Design the shaft that links a cart's gearmotor to its pipe roller and rear wheel. Positions are in mm outward from the cart's middle.

- 143 to 178: motor's hollow output, bore 15, for a 5 mm key
- 182 to 196 and 228 to 242: two 6204 bearings, 20 x 47 x 14, whose inner rings turn with the shaft
- 242 to 310: roller, bore 20
- 310 to 362: wheel hub, bore 20; roller and hub share a 6 mm keyway
- on the hub's end: a washer with an 8.4 mm hole, which must clamp hub, roller and outer bearing together

The tyre's middle is at 340 and carries 210 N, twice that over a kerb. The motor peaks at 24 N m. Wheels get wet and muddy. Sixty are needed yearly.

Water and mud suggest stainless, and 303 turns well. The shaft is turned from both ends, and only its two bearing seats are ground, to 20.01 mm for a tight inner ring. Outside them it drops to 19.97 mm, so roller and hub slide on.

Between the bearings a 26 mm collar gives each inner ring a shoulder. The shaft ends at 361.5, half a millimetre inside the hub, so the washer and an M8 screw clamp the stack against that collar and not against the shaft.

Bending is worst at the outer bearing: 210 N x 105 mm = 22 N m, or 28 MPa on 20 mm, and 56 over a kerb. The 15 mm motor end sees about 41 MPa in shear at 24 N m, with its keyseat taken off. One long keyseat, from 256 to 356, drives both roller and hub.

The part in CadQuery (millimetres):

```python
"""Drive axle."""

import cadquery as cq

PITCH = {8: 1.25}  # ISO coarse threads
LEAD_IN = 0.5
AXLE_D = 20
AXLE_FIT = 0.01  # k6 in the drive bearings, ground
DRIVE_BEARINGS = (182, 228)
HUB_END = 362
# DIN 6885 A
HUB_KEY = dict(width=6, depth=3.5, start=256, end=356, shaft=AXLE_D)
MOTOR_KEY = dict(width=5, depth=3, start=149, end=177, shaft=15)
BEARINGS = {"6204": (20, 47, 14)}  # ISO 15, all with two rubber seals (2RS)


def turned(corners):
    """Revolves (r, z) corners about z."""
    return cq.Workplane("XZ").polyline(corners).close().revolve(360, (0, 0, 0), (0, 1, 0))


def tapped(z, size, depth):
    """A tapped hole down from z, drilled three pitches deeper than its thread."""
    d = round(size - PITCH[size], 1)
    end = depth + 3 * PITCH[size]
    return turned([
        (0, z), (size / 2, z), (size / 2, z - depth), (d / 2, z - depth),
        (d / 2, z - end), (0, z - end - 0.3 * d)])


def keyway(width, depth, start, end, shaft):
    return (
        cq.Workplane("YZ", origin=(shaft / 2 - depth, 0, (start + end) / 2))
        .slot2D(end - start, width, 90)
        .extrude(AXLE_D)
    )


BEARING_END = DRIVE_BEARINGS[1] + BEARINGS["6204"][2]

start, end = MOTOR_KEY["start"] - 4, HUB_END - 0.5
motor_end = DRIVE_BEARINGS[0] - 1
collar = (DRIVE_BEARINGS[0] + BEARINGS["6204"][2], DRIVE_BEARINGS[1])
motor_r = (MOTOR_KEY["shaft"] - 0.02) / 2
bearing_r = (AXLE_D + AXLE_FIT) / 2
collar_r = 26 / 2
hub_r = (AXLE_D - 0.03) / 2

DRIVE_AXLE_LINE = [
    (motor_r - LEAD_IN, start), (motor_r, start + LEAD_IN), (motor_r, motor_end),
    (bearing_r - LEAD_IN, motor_end), (bearing_r, motor_end + LEAD_IN), (bearing_r, collar[0]),
    (collar_r - LEAD_IN, collar[0]), (collar_r, collar[0] + LEAD_IN),
    (collar_r, collar[1] - LEAD_IN), (collar_r - LEAD_IN, collar[1]),
    (bearing_r, collar[1]), (bearing_r, BEARING_END - 1),
    (hub_r, BEARING_END - 1 + 2 * LEAD_IN), (hub_r, end - LEAD_IN), (hub_r - LEAD_IN, end),
]

axle = turned([(0, start), *DRIVE_AXLE_LINE, (0, end)]).cut(tapped(end, 8, 16))
for key in (HUB_KEY, MOTOR_KEY):
    axle = axle.cut(keyway(**key))

result = axle
```
